Each side of a robot's upper arm is closed by a cast aluminium cover, sealed to IP65 against dust, hosing and some grease. The outline, in mm from the shoulder axis with y toward the elbow, is a band round these arcs: radius 77 about (0, 0), hollow 40 about (64, 122) and (64, 252), 63 about (0, 370), 200 about (112, 275) and 300 about (212, 75). The arm's rim is 5.5 mm wide and the cover's 3.6. M4 screws stand in 15 mm bosses at (56.5, -43.5), (19.5, 110), (19, 260), (48.5, 400.5), (-63.5, 361), (-82.5, 267), (-82.5, 124) and (-73, 2). One seal shape should serve both sides, so 600 are needed a year.

Neighbouring screws are up to 158 mm apart, and the cover bows between them. A thin, hard gasket would leak midway. I take soft NBR of 40 Shore A, 1.5 mm thick, and let the screws squeeze it to 1.2 mm. No metal stops the cover there, and an M4's usual torque would crush the rubber at the screws and bow the cover more. So each screw, with thread locker, is turned only 0.4 of a turn past first touch, which is 0.3 mm at 0.7 mm pitch. Whether enough squeeze is left at mid-span has to be shown by a leak test.

The band is 5 mm wide. That covers the cover's 3.6 mm rim with something to spare for placing it, and stays on the arm's 5.5 mm rim. A narrow band also keeps the closing force low, which limits the bow.

At each screw the band widens into a ring with a 4.5 mm hole and 3.1 mm of rubber round it, which lies on the boss. The piece is flat, so turning it over costs nothing, and one steel-rule die cuts it for both sides.

CAD program (build123d, mm):

```python
"""Arm gasket."""

import math
from build123d import *

UPPER_ARM = 370  # shoulder axis to elbow axis
FLAT = Plane.XY
GASKET = 1.5
CLEAR = {3: 3.4, 4: 4.5, 5: 5.5, 6: 6.6, 8: 9}


def polar(r, angle, x=0, y=0):
    return x + r * math.cos(math.radians(angle)), y + r * math.sin(math.radians(angle))


DRUM_R = 77
ELBOW_R, ARM_FRONT, ARM_BACK = 63, 24, -88
ARM_OUTLINE = [(0, 0, DRUM_R), (ARM_FRONT + 40, 122, -40), (ARM_FRONT + 40, 252, -40), (0, UPPER_ARM, ELBOW_R), (ARM_BACK + 200, 275, 200), (ARM_BACK + 300, 75, 300)]
ARM_COVER_SCREWS = [(56.5, -43.5, -38), (19.5, 110, 15), (19, 260, -10), (48.5, 400.5, 32), (-63.5, 361, 162), (-82.5, 267, 180), (-82.5, 124, 180), (-73, 2, 194)]  # x, y, way out


def outline(circles, inset=0, z=0, plane=FLAT):
    """The face inside a band that runs anticlockwise round the circles (x, y, r)."""
    turns = [math.degrees(math.atan2(b[1] - a[1], b[0] - a[0]) - math.acos((a[2] - b[2]) / math.dist(a[:2], b[:2]))) for a, b in zip(circles, circles[1:] + circles[:1])]
    arcs = []
    for (x, y, r), first, last in zip(circles, turns[-1:] + turns, turns):
        sweep = (last - first) % 360 if r > 0 else -((first - last) % 360)
        arcs.append([plane.from_local_coords((*polar(r - inset, first + sweep * part, x, y), z)) for part in (0, 0.5, 1)])
    edges = []
    for arc, following in zip(arcs, arcs[1:] + arcs[:1]):
        edges += [Edge.make_three_point_arc(*arc), Edge.make_line(arc[2], following[0])]
    return Face(Wire(edges))


circles = ARM_OUTLINE
wide = 5
screws = ARM_COVER_SCREWS
size = 4

with BuildPart() as part:
    with BuildSketch():
        add(outline(circles))
        add(outline(circles, wide), mode=Mode.SUBTRACT)
        with Locations(*[s[:2] for s in screws]):
            Circle(CLEAR[size] / 2 + 3.1)
            Circle(CLEAR[size] / 2, mode=Mode.SUBTRACT)
    extrude(amount=GASKET)

result = part.part
```
